Design the head that seals and sweeps the barrel of a disposable 50 mL dispensing tip, touching water or ethanol on one side and staying dry on the other, without lubricant. All heights are from the outlet with the head at rest: the polypropylene barrel's nozzle bore widens from 1.8 mm at 0 to 5.0 mm at 43.1 mm, its floor then rises at 30° to meet a 35.7 mm bore (−0.11/+0.08) at 52.0 mm, and an HDPE push rod, permanently joined, bears on the dry side with a round foot whose lower edge is 30 mm across at 52.0 mm and which widens by 5° a side; its hollow underside rises at 20° toward the axis. The rod pushes with up to 70 N against 0.5 bar of liquid, less than 0.2 mL may remain at rest, and 500,000 are needed a year.

HDPE is soft enough to seal on the harder polypropylene, slides on it dry, and welds to the rod. The lip is part of the moulding, so there is no ring groove to hold liquid. It is 35.9 mm across, 0.2 mm over the bore, on a skirt that thins to 0.6 mm. With a band of −0.09/+0.10 mm, the smallest lip still presses the largest bore by 0.03 mm.

The nozzle alone would keep 0.42 mL. A tapered nose, ending 1.6 mm from the outlet, takes up 0.26 mL of that. The head is a 1.4 mm cone that nests on the floor, and its rim clears the bore by 0.15 mm to limit tilt.

On the dry side a ring 1.5 mm high forms a tapered socket in which the foot is spin-welded. A gap outside the ring leaves the skirt free to flex. The injection gate sits on a central stub, straight over the nose, so the wetted side has neither gate nor seam.

The model, in build123d:

```python
"""Piston."""

from math import cos, radians, tan
from build123d import *

DRAFT = 1
EDGE_R = 0.25
CONE_ANGLE = 30  # slope of the barrel's floor and of the piston's head
BORE_R = 35.7 / 2  # 1 mL a millimetre, so the bore and its even wall have no draft
WALL = 1.0
NOZZLE_L = 42.5
NOZZLE_ROOT_R = 3.4
NOSE_Z, NOSE_TIP_R, NOSE_ROOT_R, NOSE_BLEND_R = 1.6, 0.35, 2.1, 1.0  # fills the nozzle but for a ring gap
POINT_R, POINT_L = 0.7, 2.0
HEAD_R = BORE_R - 0.15  # guides the piston, so that it tilts 3 degrees at most
HEAD_T = 1.4
SKIRT_H, SKIRT_T = 3.4, 0.8
LIP_OVER, LIP_H, LIP_T = 0.2, 0.3, 0.6  # the seal: its interference on the diameter, and its land
STUB_R = 1.6  # the sprue's stub, which feeds nose and cone from their middle
FOOT_R = 15.0
WELD_TAPER = 5
SOCKET_H, SOCKET_T = 1.5, 1.0  # ring on the piston that centres the foot


def cone_z(r, above=0.0):
    """Height at radius r of the barrel's outer cone, or of a face that lies parallel above it."""
    return NOZZLE_L + (r - NOZZLE_ROOT_R) * tan(radians(CONE_ANGLE)) + above / cos(radians(CONE_ANGLE))


def back(r):
    """The point at radius r on the dry side of the piston's cone."""
    return r, cone_z(r, WALL + HEAD_T)


def weld(height, over=0.0):
    """The point at that height on the taper between the rod's foot and its socket, or on a diameter so much over it."""
    return FOOT_R + over / 2 + height * tan(radians(WELD_TAPER)), back(FOOT_R)[1] + height


TAPER = tan(radians(DRAFT))
LIP_R, LIP_TOP = BORE_R + LIP_OVER / 2, cone_z(HEAD_R, WALL) + SKIRT_H
ZERO_Z = LIP_TOP - LIP_H  # the sealing line, at the lower edge of the lip's land
HOLLOW = [(STUB_R - (LIP_TOP - back(STUB_R)[1]) * TAPER, LIP_TOP), back(STUB_R), weld(0), weld(SOCKET_H),
          (FOOT_R + SOCKET_T, weld(SOCKET_H)[1]), back(FOOT_R + SOCKET_T + SOCKET_H * TAPER),
          back(HEAD_R - SKIRT_T), (LIP_R - LIP_T, LIP_TOP)]


def corners(sketch, *points):
    return [sketch.vertices().sort_by_distance(point)[0] for point in points]


tip, root, rim = (NOSE_TIP_R, NOSE_Z), (NOSE_ROOT_R, cone_z(NOSE_ROOT_R, WALL)), (HEAD_R, cone_z(HEAD_R, WALL))
with BuildPart() as piston:
    with BuildSketch(Plane.XZ) as section:
        Polygon((0, NOSE_Z), tip, (POINT_R, NOSE_Z + POINT_L), root, rim, (LIP_R, ZERO_Z), (LIP_R, LIP_TOP),
                *reversed(HOLLOW), (0, LIP_TOP), align=None)
        fillet(corners(section, tip, rim), EDGE_R)
        fillet(corners(section, root), NOSE_BLEND_R)
        fillet(corners(section, HOLLOW[1], *HOLLOW[5:7]), EDGE_R)
    revolve(axis=Axis.Z)

result = piston.part
```
